Every bending joint of a powered prosthetic hand turns on a 3 mm stainless pin, carried at each end in a nylon cheek at least 2 mm thick. Design the bearing for one cheek; 600 are needed a year. From the inner face of the cheek, its seat is a 5.96 mm hole for 1.4 mm, the last 0.3 mm of it flared as a lead-in, then a 7.6 mm counterbore to the outside. The bearing must not stand out of the inner face, where the moving segment passes 0.2 mm away. The joint swings slowly through 90 degrees, some 300 times a day, with up to 110 N on each bearing: half of 93 N of tendon pull and 130 N of linkage pull. Sweat, drizzle and grit reach it, and nobody oils it.

A plain bush suits a slow, dirty, unoiled swing better than balls would. I turn it from phosphor bronze, which bears sweat and runs on stainless steel. Run straight in the nylon, the pin would wear the cheek oval; with a bush the movement is between two metals.

The bush is 2 mm long, so it ends flush with the inner face. Its 7.2 x 0.6 mm flange stops on the seat's shoulder, and keeps it from wandering into the joint.

The outside is 6.04 mm, a 0.08 mm press in the 5.96 mm hole, and is bonded as well because nylon creeps. The bore is 3.03 mm and is cut in the same chucking as the outside, so both share one axis.

A recess of 5.2 x 0.3 mm in the flange's face leaves 1.7 mm of bore: 110 N / (3 x 1.7) mm2 = 22 MPa, modest for this bronze at such a speed as long as it is greased. It doesn't lubricate itself, so the pin is greased at assembly; how long that grease lasts in sweat and grit is still to be tried.

CAD program (build123d, mm):

```python
"""Pivot bush. Its flange faces +z, at z = 0."""

from build123d import *

Z = Vector(0, 0, 1)
ADD = Mode.ADD
CUT = Mode.SUBTRACT
ON = (Align.CENTER, Align.CENTER, Align.MIN)
PIN_D = 3
BUSH_D, BUSH_W, BUSH_OVER, FLANGE_D, FLANGE_W, BUSH_RECESS = 6, 2, 0.04, 7.2, 0.6, (5.2, 0.3)  # turned BUSH_OVER large, pressed in and bonded
RUNNING = 0.03


def rod(d, at, way, length, mode=ADD):
    """A cylinder that starts at a point."""
    with Locations(facing(at, way)):
        return Cylinder(d / 2, length, align=ON, mode=mode)


def facing(at, way):
    """A place whose z points that way."""
    return Location(Plane(Vector(at), z_dir=Vector(way)))


with BuildPart() as ring:
    rod(BUSH_D + BUSH_OVER, (0, 0, 0), -Z, BUSH_W)
    rod(FLANGE_D, (0, 0, 0), -Z, FLANGE_W)
    rod(PIN_D + RUNNING, (0, 0, 0), -Z, BUSH_W, CUT)
    rod(BUSH_RECESS[0], (0, 0, 0), -Z, BUSH_RECESS[1], CUT)

result = ring.part
```
